A hose coupler is locked by two of these levers, 40,000 a year. Each swings on a 6.4 mm pin in a slot at least 10.9 mm wide. All positions are from the pin's centre, with the lever shut and its handle pointing down.

- Adapter: its surface is 6.8 mm inward. Its groove is an arc of radius 11, centred 0.8 inward and 0.15 up, with lips rounded to 3 mm. The lever draws the adapter down by the lower lip, then holds it on the lower flank and must not be pushed open.
- Stops: a flat roof 5.5 up when shut, and at 107 degrees open a face in line with the pin. Open, the lever leaves the adapter's path.
- A 1.7 mm locking wire, 8.8 out and 1.7 up, must catch the lever within 15 degrees.
- Below the head, keep outside a line 1 mm inward.
- A pull ring, a double coil of 2 mm wire and so 4 mm across, hangs at the tip.

The flank pushes with up to 3.1 kN at 45 degrees, the hand with 150 N. It works outdoors.

The cam slides under load and stands in the weather, so the arm is 304 stainless steel. Investment casting forms the cam's arcs and a thin handle together; the pivot hole is then reamed to 6.5 mm and the stop flat ground.

An R8.5 lead arc works on the lip. It runs into an R10 lobe that nests in the R11 flank. The flank's push passes 0.65 mm from the pin's centre, on the shutting side, so load holds the arm closed. A heel reaching 10.3 mm outward meets the open stop and the locking wire.

The handle ends about 61 mm below the pin, for leverage. It is a T-section: a back 10.4 mm wide and 1.7 mm thick on a web that thickens toward the head, where bending is greatest. At the neck 150 N gives about 90 MPa, and an R6.8 sweep eases the corner. The tip has a 5.4 mm hole for the ring in an eye 5 mm thick.

The model, in FreeCAD:

```python
"""Cam arm."""

from math import acos, asin, atan2, cos, degrees, radians, sin
import FreeCAD as App
import Part
from FreeCAD import Vector

SEAT_Z = 24.8
PIVOT_X = 33.5
PIVOT_Z = 48
GASKET_H = 6.35
SQUEEZE = 1
ADAPTER_D, GROOVE_R, GROOVE_DEPTH, GROOVE_Z = 53.4, 11, 5, 18
GROOVE = Vector(ADAPTER_D / 2 - GROOVE_DEPTH + GROOVE_R - PIVOT_X, SEAT_Z + GASKET_H - SQUEEZE + GROOVE_Z - PIVOT_Z)  # its centre, locked
ARM_W, WEB_W, EYE_W, FLANGE = 10.4, 4.2, 5, 1.7
WEB_TAPER = 3.5  # the web thickens from the eye to the neck, where the hand bends it most
NECK_R = 6.8  # the corner under the head is one wide sweep, against fatigue
PIVOT_D, BOSS_R, NOSE_R = 6.5, 5.5, 2
LOBE_R, LOBE_ANGLE, LEAD_R, LEAD_ANGLE = 10, 223, 8.5, 221  # where the lobe touches the flank, and where the lead runs into it
HEEL_X, HEEL_H, HEEL_ROOT = 10.3, 1.4, (6.4, -3.4)  # the locking wire stops this heel within 10 degrees of closed
BACK_X, KNEE_Z, BEND_Z, TOE = 10.5, -15.8, -52, (0, -60.8)
WEB_X, NECK_Z, RUNOUT_Z, WAIST_Z, SWELL_Z = 3.5, -11.2, -19, -41, -47
EYE, EYE_R, EYE_D = (4.2, -49), 4.5, 5.4
ARM_EDGE, ARM_ROOT = 0.3, 0.8


def polar(radius, angle):
    return Vector(radius * cos(radians(angle)), radius * sin(radians(angle)))


def extrude_side(edges, width):
    """Stands a side view up in XZ and extrudes it from there towards -Y."""
    face = Part.Face(Part.Wire(edges))
    return face.extrude(Vector(0, 0, width)).rotated(Vector(0, 0, 0), Vector(1, 0, 0), 90)


def round_corners(body, *corners):
    """Rounds the side view's corner nearest to each point by that point's radius."""
    middle = body.CenterOfMass.y
    for point, radius in corners:
        target = Vector(point[0], middle, point[1])
        corner = min(body.Edges, key=lambda edge: (edge.CenterOfMass - target).Length)
        body = body.makeFillet(radius, [corner])
    return body


def make_arm_relief(inner_toe):
    """What is hollowed from each side of the handle, to leave a web under the back and the toe."""
    under = BACK_X - FLANGE
    crook = Vector(under, BEND_Z + FLANGE / 2)
    beyond = inner_toe + (inner_toe - crook) * 0.5

    # the runout leaves the back tangentially
    start, end = Vector(under, RUNOUT_Z), Vector(WEB_X, NECK_Z)
    chord = end - start
    runout_r = chord.Length ** 2 / (-2 * chord.x)
    half_angle = degrees(atan2(-chord.x, chord.y))
    middle = start - Vector(runout_r, 0) + polar(runout_r, half_angle)

    edges = Part.makePolygon([beyond, crook, start]).Edges
    edges.append(Part.Arc(start, middle, end).toShape())
    edges += Part.makePolygon([end, Vector(beyond.x, NECK_Z), beyond]).Edges
    relief = round_corners(extrude_side(edges, ARM_W), (crook, 2), ((WEB_X, NECK_Z), 3))

    web = Part.makeBox(200, ARM_W, 200, Vector(-100, 0, -100))
    web = web.rotated(Vector(0, 0, 0), Vector(1, 0, 0), WEB_TAPER).translated(Vector(0, -WEB_W / 2, EYE[1]))
    relief = relief.cut(web)
    floor = max(relief.Faces, key=lambda face: face.CenterOfMass.y)
    return relief.makeFillet(ARM_ROOT, floor.Edges)


pivot_d = PIVOT_D

toe, bend = Vector(*TOE), Vector(BACK_X, BEND_Z)
along = (bend - toe).normalize()
across = Vector(-along.y, along.x) * (FLANGE / 2)
neck, knee = Vector(WEB_X, NECK_Z), Vector(BACK_X, KNEE_Z)
waist, swell = Vector(WEB_X, WAIST_Z), Vector(EYE[0] - EYE_R, SWELL_Z)
centre = GROOVE + polar(GROOVE_R - LOBE_R, LOBE_ANGLE)
lead_centre = centre + polar(LOBE_R - LEAD_R, LEAD_ANGLE)
lead_start = 180 - degrees(asin((BOSS_R - lead_centre.y) / LEAD_R))  # the lead starts at the flat of the nose
reach = neck - centre
lobe_end = 360 + degrees(atan2(reach.y, reach.x) - acos(LOBE_R / reach.Length))  # the lobe runs tangent into the neck
nose = lead_centre + polar(LEAD_R, lead_start)
lobe_start = lead_centre + polar(LEAD_R, LEAD_ANGLE)
lobe_stop = centre + polar(LOBE_R, lobe_end)

outline = [
    Part.Arc(nose, lead_centre + polar(LEAD_R, (lead_start + LEAD_ANGLE) / 2), lobe_start).toShape(),
    Part.Arc(lobe_start, centre + polar(LOBE_R, (LEAD_ANGLE + lobe_end) / 2), lobe_stop).toShape(),
]
outline += Part.makePolygon([lobe_stop, neck, waist, swell, toe + across, toe - across, bend, knee,
                             Vector(*HEEL_ROOT), Vector(HEEL_X, -HEEL_H), Vector(HEEL_X, 0), Vector(BOSS_R, 0)]).Edges
outline += [
    Part.Arc(Vector(BOSS_R, 0), polar(BOSS_R, 45), Vector(0, BOSS_R)).toShape(),
    Part.LineSegment(Vector(0, BOSS_R), nose).toShape(),
]
arm = round_corners(extrude_side(outline, ARM_W),
                    (nose, NOSE_R), (neck, NECK_R), (waist, 6), (swell, EYE_R), (toe + across, 1), (toe - across, 0.7),
                    (bend, 3.5), (knee, 5), (HEEL_ROOT, 1.5), ((HEEL_X, -HEEL_H), 0.6), ((HEEL_X, 0), 0.6), ((BOSS_R, 0), 1))
arm = arm.translated(Vector(0, ARM_W / 2, 0))
arm = arm.makeFillet(ARM_EDGE, [edge for edge in arm.Edges if abs(edge.CenterOfMass.y) > ARM_W / 4])

relief = make_arm_relief(toe + across)
arm = arm.cut(relief).cut(relief.mirror(Vector(0, 0, 0), Vector(0, 1, 0)))

# raised eye for the ring
eye = Part.makeCylinder(EYE_R - ARM_ROOT, EYE_W, Vector(EYE[0], EYE_W / 2, EYE[1]), Vector(0, -1, 0))
pivot_hole = Part.makeCylinder(pivot_d / 2, 2 * ARM_W, Vector(0, ARM_W, 0), Vector(0, -1, 0))
eye_hole = Part.makeCylinder(EYE_D / 2, 2 * ARM_W, Vector(EYE[0], ARM_W, EYE[1]), Vector(0, -1, 0))

result = arm.fuse(eye).cut(pivot_hole).cut(eye_hole)
Part.show(result)
```
